This part closes the rear of a servo motor, locks the shaft's rear bearing and carries the power connector; 20,000 a year, sealed against water jets. With the shaft as axis, y up and lengths from its front face rearward, it carries on the housing's 55 mm square frame, with 37 mm lands between corner flutes that clear the motor's M5 mounting screws; it enters the housing's 51 mm bore, meets a dowel at (14.8, -24.2), and passes four M3 tie screws at (±24.2, ±14.8); it holds a 26 x 8 mm bearing at 17 to 25 mm against 35 N radially and 40 N axially; at 28 mm it meets a cover with a 48 mm bore, M3 screws at (±14.8, ±24.2) and a dowel at (8, -25); at 33 mm it carries an encoder arm on M2.5 screws at (±20.2, 0). The connector sits at y = 27.5, centred at 10.5 mm, with M3 screws 13 x 28 mm apart and a 13 mm port. At 14 mm, 19 mm out, come an earth screw (160 degrees) and a guard's peg (270); a sensor cable passes at 330.

So many seats on one part call for a die casting, in A380. It is turned from both ends; only the connector's seat is milled.

The bearing stands against a shoulder with a 21 mm bore. A groove of 27.2 mm in front of it takes a retaining ring, so the bearing is held both ways. The hub round it is 32 mm across, which leaves 2.4 mm of wall outside the groove.

Three ribs join hub and wall. Two are about 6 mm wide, because the earth thread and the peg's hole are drilled into them; the third needs only about 3 mm.

The parting lies at 24.5 mm. Behind it the side lands are cut away, so the tie screws' heads sit inside the frame and a key reaches them. On top, a pad 35 mm wide carries the connector.

Spigots at both ends have O-ring grooves. Inside the rear one a recess leaves two bosses for the encoder arm.

CAD program (CadQuery, mm):

```python
"""Rear shield."""

from math import cos, radians, sin, sqrt, tan
import cadquery as cq

FRAME = 55
LAND = 37  # the flat between two corner flutes
FLUTE_ROOT, FLUTE_R, FLUTE_EDGE = 17.1, 4.5, 0.8  # room for M5 socket heads
DRAFT_OUT, DRAFT_IN, DRAFT_PIN = 1, 2, 3
STOCK = 0.5
BLEND = 0.6
RIB_BLEND = 0.5
SPIGOT_LENGTH, SPIGOT_PLAY, SPIGOT_CHAMFER = 5, 0.03, 0.4
GLAND_DEPTH = 1.2
GLAND_WIDTH = 2
GLAND_START = 1.5
SCREW_FAR, SCREW_NEAR = 24.2, 14.8  # screws run in the lands beside the flutes
TIE_POINTS = [(sx * SCREW_FAR, sy * SCREW_NEAR) for sx, sy in ((1, 1), (-1, 1), (-1, -1), (1, -1))]
COVER_POINTS = [(sx * SCREW_NEAR, sy * SCREW_FAR) for sx, sy in ((1, 1), (-1, 1), (-1, -1), (1, -1))]
HEAD_ROOM = 3  # radius kept free round an M3 socket head
M3_CLEAR = 3.4
PITCH = {2: 0.4, 2.5: 0.45, 3: 0.5}
DRILL_POINT, MOUTH = 118, 0.2  # MOUTH: the chamfer of tapped holes and dowel holes
DOWEL_D = 2
DOWEL_SUNK = 3.5
DOWEL_TIGHT, DOWEL_FREE, DOWEL_HOLE = 1.98, 2.4, 4
HOUSING_DOWEL, COVER_DOWEL = (SCREW_NEAR, -SCREW_FAR), (8, -25)
CHAMBER_D, CHAMBER_DRAFT, RIB_T = 46.6, 1.5, 2.5
REAR_BEARING = (10, 26, 8, 15.1)  # 6000, fixed
BEARING_PLAY = 0.01
CLIP_BORE_GROOVE = 27.2
CLIP_BORE_WIDTH = 1.3
HOUSING_BORE = 51
SENSOR_LINK = (2, 330)
REAR_LENGTH, REAR_PARTING, REAR_FLOOR = 28, 24.5, 25
REAR_HUB_D, REAR_HUB_START, REAR_SEAT, REAR_BORE = 32, 14, 17, 21
COVER_BORE, REAR_SPIGOT_BORE = 48, 42.6
PAD_W, PAD_Y, PORT_D, PORT_Z, PORT_DEPTH = 35, 27.5, 13, 10.5, 9
BASE_HOLES, BASE_THREAD, BASE_DRILL = (13, 28), 5.8, 6.8  # along and across the shaft
COVER_THREAD, COVER_DRILL = 5.8, 7
EARTH_R, EARTH_ANGLE, EARTH_RIB, EARTH_THREAD, EARTH_DRILL = 19, 160, 5.5, 6, 7.5
WIRE_HOLE_D, WIRE_HOLE_R = 3, 18.8
GUARD_PEG_ANGLE = 270
THIRD_RIB_ANGLE = 30
ARM_OUTER_R, ARM_BOSS_D, ARM_THREAD, ARM_DRILL = 20.2, 5.5, 5.3, 6.5


def polar(r, angle):
    return r * cos(radians(angle)), r * sin(radians(angle))


def lean(length, angle):
    """How far a drafted face moves over a length."""
    return length * tan(radians(angle))


def rounded_outline(plane, corners, inset=0):
    """A closed outline of (x, y) corners; a third number rounds that corner.

    An anticlockwise outline with all its corners rounded can be drawn smaller by an inset.
    """
    outline = plane
    for i, (x, y, *rounding) in enumerate(corners):
        corner = cq.Vector(x, y)
        go = outline.lineTo if i else outline.moveTo
        if not rounding:
            outline = go(x, y)
            continue
        radius = rounding[0]
        before = (cq.Vector(*corners[i - 1][:2]) - corner).normalized()
        after = (cq.Vector(*corners[(i + 1) % len(corners)][:2]) - corner).normalized()
        half = before.getAngle(after) / 2
        inward = (before + after).normalized()
        centre = corner + inward * (radius / sin(half))
        # the arc keeps its centre; outer corners get tighter, inner ones wider
        drawn = radius - inset if before.cross(after).z < 0 else radius + inset
        first = centre + (corner + before * (radius / tan(half)) - centre) * (drawn / radius)
        middle = centre - inward * drawn
        last = centre + (corner + after * (radius / tan(half)) - centre) * (drawn / radius)
        outline = go(first.x, first.y).threePointArc((middle.x, middle.y), (last.x, last.y))
    return outline.close()


def turned(*points):
    """A closed outline of (radius, z) points, revolved; a third number rounds that corner."""
    return rounded_outline(cq.Workplane("XZ"), points).revolve(360, (0, 0, 0), (0, 1, 0))


def drafted(corners, start, end, angle):
    """A rounded plan outline extruded from z = start to end; its sides lean in by the angle."""
    near = rounded_outline(cq.Workplane("XY", origin=(0, 0, start)), corners)
    far = rounded_outline(cq.Workplane("XY", origin=(0, 0, end)), corners, lean(abs(end - start), angle))
    return cq.Workplane(obj=cq.Solid.makeLoft([near.val(), far.val()], True))


def drill_point(d):
    return d / 2 / tan(radians(DRILL_POINT / 2))


def dowel_hole():
    r = DOWEL_FREE / 2
    return turned((0, 0), (r + MOUTH, 0), (r, -MOUTH), (r, -DOWEL_HOLE), (0, -DOWEL_HOLE - drill_point(DOWEL_FREE)))


def tapped_hole(d, thread, depth):
    core = d - PITCH[d]
    return turned((0, 0), (d / 2 + MOUTH, 0), (d / 2, -MOUTH), (d / 2, -thread), (core / 2, -thread),
                  (core / 2, -depth), (0, -depth - drill_point(core)))


def dowel_seat():
    top, r, core = DOWEL_D / 2 + MOUTH, DOWEL_TIGHT / 2, DOWEL_D - 0.2
    return turned((0, 0), (top, 0), (r, r - top), (r, -DOWEL_SUNK), (core / 2, -DOWEL_SUNK), (0, -DOWEL_SUNK - drill_point(core)))


def placed(tool, locations):
    return tool.newObject([tool.val().moved(location) for location in locations])


def from_rear(points, z):
    return [cq.Location((x, y, z)) for x, y in points]


def from_front(points, z):
    return [cq.Location((x, y, z), (180, 0, 0)) for x, y in points]


def from_top(points, y):
    return [cq.Location((x, y, z), (-90, 0, 0)) for x, z in points]


def spigot_line(d, z, way):
    """A spigot with its O-ring gland, from the shoulder at z to the tip; way is +1 rearward."""
    r, root = (d - SPIGOT_PLAY) / 2, d / 2 - GLAND_DEPTH
    steps = [(r, 0), (r, GLAND_START), (root, GLAND_START), (root, GLAND_START + GLAND_WIDTH), (r, GLAND_START + GLAND_WIDTH),
             (r, SPIGOT_LENGTH - SPIGOT_CHAMFER), (r - SPIGOT_CHAMFER, SPIGOT_LENGTH)]
    return [(radius, z + way * along) for radius, along in steps]


def cast_boss(d, root, tip, stock=STOCK):
    """A boss as cast: stock and draft on its diameter, and a blend into the face at z = root."""
    r, into = d / 2 + stock, 0.2 if tip < root else -0.2
    return turned((0, tip), (r - 0.1, tip), (r + 0.1, root, BLEND), (r + 0.8, root), (r + 0.8, root + into), (0, root + into))


def frame_corners():
    """The corners of the fluted section, each with its radius."""
    quarter = [(FRAME / 2, LAND / 2, FLUTE_EDGE), (FLUTE_ROOT, FLUTE_ROOT, FLUTE_R), (LAND / 2, FRAME / 2, FLUTE_EDGE)]
    return [(x * c - y * s, x * s + y * c, r) for c, s in ((1, 0), (0, 1), (-1, 0), (0, -1)) for x, y, r in quarter]


def recess_outline(z, inset=0):
    """The recess for the torque arm: a circle less two bosses, with rounded corners."""
    rim, boss, corner = REAR_SPIGOT_BORE / 2, ARM_BOSS_D / 2, 1.5
    # centre of the corner's arc, which touches the rim and the boss
    reach, clear = rim - corner, boss + corner
    x = (ARM_OUTER_R**2 + reach**2 - clear**2) / (2 * ARM_OUTER_R)
    centre, boss_centre = cq.Vector(x, sqrt(reach**2 - x**2)), cq.Vector(ARM_OUTER_R, 0)
    to_rim, to_boss = centre.normalized(), (boss_centre - centre).normalized()
    a = centre + to_rim * (corner - inset)
    m = centre + (to_rim + to_boss).normalized() * (corner - inset)
    b = centre + to_boss * (corner - inset)
    top, side = rim - inset, ARM_OUTER_R - boss - inset
    return (
        cq.Workplane("XY", origin=(0, 0, z))
        .moveTo(a.x, a.y)
        .threePointArc((0, top), (-a.x, a.y))
        .threePointArc((-m.x, m.y), (-b.x, b.y))
        .threePointArc((-side, 0), (-b.x, -b.y))
        .threePointArc((-m.x, -m.y), (-a.x, -a.y))
        .threePointArc((0, -top), (a.x, -a.y))
        .threePointArc((m.x, -m.y), (b.x, -b.y))
        .threePointArc((side, 0), (b.x, b.y))
        .threePointArc((m.x, m.y), (a.x, a.y))
        .close()
    )


EARTH_POINT, GUARD_PEG_POINT, WIRE_POINT = polar(EARTH_R, EARTH_ANGLE), polar(EARTH_R, GUARD_PEG_ANGLE), polar(WIRE_HOLE_R, SENSOR_LINK[1])
ARM_POINTS = [(ARM_OUTER_R, 0), (-ARM_OUTER_R, 0)]
BASE_POINTS = [(sx * BASE_HOLES[1] / 2, PORT_Z + sz * BASE_HOLES[0] / 2) for sx, sz in ((1, 1), (-1, 1), (-1, -1), (1, -1))]


def rear_shield_casting():
    hub_r, wall_r, bearing_r = REAR_HUB_D / 2, CHAMBER_D / 2, REAR_BEARING[1] / 2 - STOCK
    nose, tip, shoulder = -SPIGOT_LENGTH - STOCK, REAR_LENGTH + SPIGOT_LENGTH + STOCK, REAR_FLOOR - STOCK
    pad_top = PAD_Y + STOCK + 0.3
    pad = [(x, y, FLUTE_EDGE) for x, y in ((PAD_W / 2, pad_top - 6), (PAD_W / 2, pad_top), (-PAD_W / 2, pad_top), (-PAD_W / 2, pad_top - 6))]
    # the recess for the torque arm leaves two bosses for its screws
    recess = cq.Workplane(obj=cq.Solid.makeLoft(
        [recess_outline(tip).val(), recess_outline(REAR_LENGTH, lean(tip - REAR_LENGTH, DRAFT_PIN)).val()], True))
    # behind the parting the side lands give way to the heads of the tie screws
    near, far = SCREW_NEAR - HEAD_ROOM, SCREW_FAR - HEAD_ROOM
    quarter = [(FRAME / 2, near, FLUTE_EDGE), (far, near, HEAD_ROOM), (far, FLUTE_ROOT - 0.5, 1), (FLUTE_ROOT + 0.3, far - 0.6, 2), (LAND / 2 - 0.2, FRAME / 2, FLUTE_EDGE)]
    half = quarter + [(-x, y, r) for x, y, r in quarter[::-1]]
    shield = (
        drafted(frame_corners(), REAR_PARTING, -STOCK, DRAFT_OUT)
        .union(drafted(pad, REAR_PARTING, -STOCK, DRAFT_OUT))
        .union(drafted(half + [(-x, -y, r) for x, y, r in half], REAR_PARTING, REAR_LENGTH + STOCK, DRAFT_IN))
        # spigots for housing and cover
        .union(cast_boss(HOUSING_BORE, -STOCK, nose))
        .union(cast_boss(COVER_BORE, REAR_LENGTH + STOCK, tip, stock=0.35))
        .cut(recess)
        .edges(cq.selectors.BoxSelector((-FRAME, -FRAME, REAR_LENGTH - 0.01), (FRAME, FRAME, REAR_LENGTH + 0.01)))
        .fillet(BLEND)
    )
    # wiring chamber, hub and bearing bore
    shield = shield.cut(turned(
        (0, nose), (wall_r, nose), (wall_r - lean(REAR_FLOOR - nose, CHAMBER_DRAFT), REAR_FLOOR, 1), (hub_r + lean(REAR_FLOOR - REAR_HUB_START, DRAFT_IN), REAR_FLOOR, 0.8),
        (hub_r, REAR_HUB_START - STOCK), (bearing_r + 0.2, REAR_HUB_START - STOCK), (bearing_r - 0.3, shoulder, 0.8), (REAR_BORE / 2 - STOCK + 0.1, shoulder),
        (REAR_BORE / 2 - STOCK - 0.1, REAR_LENGTH + STOCK), (0, REAR_LENGTH + STOCK)))
    # ribs; the broad ones take the earth screw and the guard's peg
    rib_top, rib_end = REAR_FLOOR + 1, REAR_HUB_START - STOCK
    narrowing = 2 * lean(rib_top - rib_end, DRAFT_IN)
    for angle, width in ((EARTH_ANGLE, EARTH_RIB), (GUARD_PEG_ANGLE, EARTH_RIB), (THIRD_RIB_ANGLE, RIB_T)):
        length = wall_r - hub_r + 3
        rib = (
            cq.Workplane("XY", origin=(0, 0, rib_top))
            .rect(length, width + 1)
            .workplane(offset=rib_end - rib_top)
            .rect(length - narrowing, width + 1 - narrowing)
            .loft(ruled=True)
            .translate(((hub_r + wall_r) / 2, 0, 0))
            .rotate((0, 0, 0), (0, 0, 1), angle)
        )

        def at_rib_side(edge):
            """Whether an edge joins a side of the rib to the hub, the floor or the wall."""
            spot, (c, s) = edge.Center(), polar(1, angle)
            along, across = spot.x * c + spot.y * s, abs(spot.y * c - spot.x * s)
            return (hub_r - 1 < along < wall_r + 0.5 and width / 2 < across < width / 2 + 0.5
                    and REAR_HUB_START < spot.z < REAR_FLOOR + 0.1)

        shield = shield.union(rib).edges().filter(at_rib_side).fillet(RIB_BLEND)
    return shield


REAR_SEAT_R = (REAR_BEARING[1] + BEARING_PLAY) / 2
REAR_SEAT_LINE = [(REAR_SEAT_R + 0.5, REAR_HUB_START), (REAR_SEAT_R, REAR_HUB_START + 0.5), (REAR_SEAT_R, REAR_FLOOR), (REAR_BORE / 2, REAR_FLOOR), (REAR_BORE / 2, REAR_LENGTH + 1)]
HUB_FACE_R = 22.2  # hub and ribs are faced out to here

far, tip, groove = FRAME, REAR_LENGTH + SPIGOT_LENGTH, REAR_SEAT - CLIP_BORE_WIDTH
shield = (
    rear_shield_casting()
    .cut(turned((far, 0), *spigot_line(HOUSING_BORE, 0, -1), (HUB_FACE_R, -SPIGOT_LENGTH), (HUB_FACE_R, REAR_HUB_START), *REAR_SEAT_LINE,
                (0, REAR_LENGTH + 1), (0, -SPIGOT_LENGTH - 2), (far, -SPIGOT_LENGTH - 2)))
    .cut(turned((0, groove), (CLIP_BORE_GROOVE / 2, groove), (CLIP_BORE_GROOVE / 2, REAR_SEAT), (0, REAR_SEAT)))
    .cut(turned((far, REAR_LENGTH), *spigot_line(COVER_BORE, REAR_LENGTH, 1), (0, tip), (0, tip + 2), (far, tip + 2)))
    # seat and port of the power connector
    .cut(cq.Workplane("XY").box(FRAME, 2, REAR_LENGTH, centered=(True, False, False)).translate((0, PAD_Y, 0)))
    .cut(cq.Workplane("XZ", origin=(0, PAD_Y, PORT_Z)).circle(PORT_D / 2).extrude(PORT_DEPTH))
    .cut(placed(tapped_hole(3, BASE_THREAD, BASE_DRILL), from_top(BASE_POINTS, PAD_Y)))
    .cut(cq.Workplane("XY").pushPoints(TIE_POINTS).circle(M3_CLEAR / 2).extrude(FRAME, both=True))
    .cut(cq.Workplane("XY").pushPoints([WIRE_POINT]).circle(WIRE_HOLE_D / 2).extrude(FRAME, both=True))
    .cut(placed(tapped_hole(3, COVER_THREAD, COVER_DRILL), from_rear(COVER_POINTS, REAR_LENGTH)))
    .cut(placed(tapped_hole(2.5, ARM_THREAD, ARM_DRILL), from_rear(ARM_POINTS, tip)))
    .cut(placed(dowel_seat(), from_rear([COVER_DOWEL], REAR_LENGTH)))
    .cut(placed(tapped_hole(3, EARTH_THREAD, EARTH_DRILL), from_front([EARTH_POINT], REAR_HUB_START)))
    .cut(placed(dowel_hole(), from_front([HOUSING_DOWEL], 0) + from_front([GUARD_PEG_POINT], REAR_HUB_START)))
)

result = shield
```
